A crawler's supply and signal cables meet at one control board, which needs a housing to IP65 inside a wet, gritty body. The board is 84 x 122 x 1.6 mm, with corners rounded to 4 mm radius and M3 holes at 74 x 112 mm, and stands on 5 mm spacers. The housing hangs on an upright wall with two M5 clearance holes 76 mm apart. Seen from the wall's far side, with the housing behind it, a side plate stands 56 mm to the left of their midpoint and a cross bar 88 mm to the right; moving rods reach to 55 mm below. A 14 mm tether (M20 x 1.5 gland) and two 4 mm leads (M12 x 1.5) arrive from the right, and two 10 mm cables (M16 x 1.5) leave away from the wall, all level with the two holes. Only its own weight and the cables load it. Build 40 a year.

Forty a year won't carry a casting die, so the box is hollowed from a block of 6061-T6. That also gives walls thick enough to tap for the glands, with no nuts inside.

It measures 108 x 150 x 50 mm, which leaves 2 mm to the side plate. The cavity is 88 x 128 mm and gives the board 2 to 3 mm along its sides and 1.6 mm at its rounded corners. Three walls are 10 mm thick. The wall toward the body is 12 mm, so that the two blind M5 mounting holes end in metal and open no leak path.

A ledge 3.5 mm wide and 2 mm deep runs round the mouth for a 3 mm foam gasket. The lid lands on the metal rim, so the foam is always squeezed by a third, however hard the screws are turned. Six M3 threads for the lid lie outside the gasket, and four more in the 10 mm floor take the board.

The part in CadQuery (millimetres):

```python
"""Junction box. The origin is the middle of its underside, and z is up. The wall that it hangs on is at -y, with the mounting holes at z = 27."""

from math import radians, tan
import cadquery as cq

SIDES = (-1, 1)  # left and right, or rear and front
PITCH = {3: 0.5, 4: 0.7, 5: 0.8, 6: 1, 8: 1.25, 10: 1.5, 12: 1.75, 16: 2, 20: 2.5}  # ISO 261 coarse
LINE_Z = 224
BOX_SIZE = (108, 150, 50)
BOX_Z = 197
BOX_WALL = 10
BOX_BACK = 12
BOX_FLOOR = 10
BOX_R = 8.5
BOX_SCREW_X = 38
LID_SCREWS = (101.5, 70)
LEDGE_W = 3.5
LEDGE_DEPTH = 2
BOX_TETHER_Y, BOX_SIGNAL_Y, BOX_LINK_X = -22, (18, 48), (4, 32)  # glands, from the box's middle
BOX_LINK_DEPTH = BOX_WALL + 2  # the link glands' threads run out through the cavity's round corner
BOARD_SCREWS = (74, 112)
BOARD_Y = (BOX_BACK - BOX_WALL) / 2


def blind(size, thread, depth=0):
    """A blind tapped hole, down from the origin; threads are plain, at the major diameter."""
    pitch = PITCH[size]
    r = round(size - pitch + 0.01, 1) / 2
    depth = depth or round(thread + 3 * pitch)
    return (
        cq.Workplane("XZ")
        .polyline(
            [
                (0, 0),
                (size / 2, 0),
                (size / 2, -thread),
                (r, -thread),
                (r, -depth),
                (0, -depth - r / tan(radians(59))),
            ]
        )
        .close()
        .revolve(360, (0, 0, 0), (0, 1, 0))
        .val()
    )


BOX_CAVITY = (BOX_SIZE[0] - 2 * BOX_WALL, BOX_SIZE[1] - BOX_WALL - BOX_BACK)
LID_SCREW_AT = [(side * LID_SCREWS[0] / 2, y) for side in SIDES for y in (-LID_SCREWS[1], 0, LID_SCREWS[1])]


def box_cavity(z, height, grown=0):
    return (
        cq.Workplane("XY", origin=(0, BOARD_Y, z))
        .rect(BOX_CAVITY[0] + 2 * grown, BOX_CAVITY[1] + 2 * grown)
        .extrude(height)
        .edges("|Z")
        .fillet(BOX_R + grown)
    )


box = (
    cq.Workplane("XY")
    .rect(*BOX_SIZE[:2])
    .extrude(BOX_SIZE[2])
    .edges("|Z")
    .fillet(3)
    .cut(box_cavity(BOX_FLOOR, BOX_SIZE[2]))
    .cut(box_cavity(BOX_SIZE[2] - LEDGE_DEPTH, LEDGE_DEPTH, LEDGE_W))
)

# glands
side_wall = cq.Workplane("YZ", origin=(BOX_SIZE[0] / 2, 0, LINE_Z - BOX_Z))
front_wall = cq.Workplane("XZ", origin=(0, BOX_SIZE[1] / 2, LINE_Z - BOX_Z))
box = (
    box.cut(side_wall.center(BOX_TETHER_Y, 0).circle(20 / 2).extrude(-BOX_WALL))
    .cut(side_wall.pushPoints([(y, 0) for y in BOX_SIGNAL_Y]).circle(12 / 2).extrude(-BOX_WALL))
    .cut(front_wall.pushPoints([(x, 0) for x in BOX_LINK_X]).circle(16 / 2).extrude(BOX_LINK_DEPTH))
)

# screws of the lid, the board and the wall
lid_taps = cq.Workplane("XY", origin=(0, 0, BOX_SIZE[2])).pushPoints(LID_SCREW_AT).eachpoint(blind(3, 7), True)
board_taps = (
    cq.Workplane("XY", origin=(0, BOARD_Y, BOX_FLOOR))
    .rarray(*BOARD_SCREWS, 2, 2)
    .eachpoint(blind(3, 6.4), True)
)
wall_taps = (
    cq.Workplane("XZ", origin=(0, -BOX_SIZE[1] / 2, LINE_Z - BOX_Z))
    .pushPoints([(side * BOX_SCREW_X, 0) for side in SIDES])
    .eachpoint(blind(5, 7.5, depth=9), True)
)

result = box.cut(lid_taps).cut(board_taps).cut(wall_taps)
```
